A hood stands on the deck of a shaking water bath and houses the motor that shakes the rack. You are designing its right-hand wall, which also ties the hood to the deck.

Datum: hood centreline, outer face of the hood's front, deck top; x right, y back, z up.
- Front sheet: inner face at y 1.5, edge at x 124. The wall is joined to it for good.
- Hood floor: upturned edge with its outer face at x 122, 16 mm high, from y 6 to 94. Also joined for good.
- Removable cover: top sheet's underside at z 109.5, rear sheet's inner face at y 97.
- Deck: M4 threads below it at x 132, y 9 and 85, to be reached with the hood closed. The deck ends at x 141.5.

If the rack jams at mid-stroke, the motor's 1.2 N m on a 10.4 mm crank pushes the hood to and fro with about 115 N; let this wall take all of it. Expect steam, splashes, 70% ethanol and wiping hands. Quantity: 300 a year.

Three neighbours need a face to join, so the wall is one 1 mm sheet of stainless 304, laser-cut, folded twice and polished.

- **Foot.** It turns outward by 17 mm, so both deck screws can be reached from above with the hood closed. The holes are 9 mm from the wall, which leaves 5 mm beside an 8 mm screw head. A jam puts 115/2 = 58 N of shear on each screw. The foot's outer corners are rounded to 4 mm, because hands wipe past them.
- **Front flange.** It turns inward by 10 mm and lies behind the front sheet for spot welding, so no weld flange shows outside.
- **Wall.** Its inner face lies on the floor's upturned edge, where it is spot-welded too.

The front flange starts 5 mm above the deck and the foot 3.5 mm behind the datum, so the two bends never meet. The wall ends 0.5 mm below the cover's top and 1 mm short of its rear, so the cover slides off freely.

The part in build123d (millimetres):

```python
"""Right hood side. x = 0 is the wall's outer face, 123 mm right of the hood's centreline; y and z start from the brief's datum."""

from build123d import *

T = 1
HEAVY = 1.5
PLATE = 3
CLEAR = 4.5
WIDTH = 280
HEIGHT = 450
DECK_Z = 338
HALF = WIDTH / 2
HOOD_W = 248
HOOD_D = 98
HOOD_H = HEIGHT - DECK_Z
HOOD_X, HOOD_SCREW_X, HOOD_SCREW_YS = HOOD_W / 2 - 1, 132, (9, 85)
DIAL_Y, DIAL_H, DIAL_SCREWS, CLIP_Y, CLIP_H = 59, 62, (-14, 14), 22, 45
UP = (0, 0, 1)


def fold(plane, points, t, start, end, radius=None):
    """Adds a bent strip: one face follows the points, the metal lies to their left, the bends are one thickness inside."""
    r, near = radius or t, [Vector(point) for point in points]
    lefts = [Vector(UP).cross(b - a).normalized() for a, b in zip(near, near[1:])]
    corners = list(zip(near, lefts[:1] + lefts, lefts + lefts[-1:]))
    far = [point + (before + after) * t / (1 + before.dot(after)) for point, before, after in corners]
    with BuildSketch(plane.offset(start)) as strip:
        Polygon(*near, *far[::-1], align=None)
        for (point, before, after), opposite in zip(corners[1:-1], far[1:]):
            outside, inside = (point, opposite) if before.cross(after).Z > 0 else (opposite, point)
            fillet(strip.vertices().sort_by_distance(inside)[0], r)
            fillet(strip.vertices().sort_by_distance(outside)[0], r + t)
    extrude(strip.sketch, amount=end - start)


def bore(plane, points, d, depth=PLATE):
    """Cuts round holes to that depth on both sides of the plane."""
    with Locations(plane), Locations(*points):
        Cylinder(d / 2, 2 * depth, mode=Mode.SUBTRACT)


hand = 1

top, front, rear = HOOD_H - HEAVY - T - 0.5, HEAVY + 2 * T, HOOD_D - 2 * T
with BuildPart() as side:
    fold(Plane.XZ, [(-hand * T, top), (-hand * T, 0), (hand * (HALF - HOOD_X), 0)][::hand], T, -rear, -front)
    fillet(side.edges().filter_by(Axis.Z).group_by(Axis.X)[-1 if hand > 0 else 0], 4)
    fold(Plane.XY, [(-hand * 10, HEAVY), (0, HEAVY), (0, rear)][::hand], T, 5, top - 3)
    bore(Plane.XY, [(hand * (HOOD_SCREW_X - HOOD_X), y) for y in HOOD_SCREW_YS], CLEAR)
    if hand < 0:
        bore(Plane.YZ, [(DIAL_Y, DIAL_H)], 8)
        bore(Plane.YZ, [(DIAL_Y, DIAL_H + z) for z in DIAL_SCREWS] + [(CLIP_Y, CLIP_H)], CLEAR)

result = side.part
```
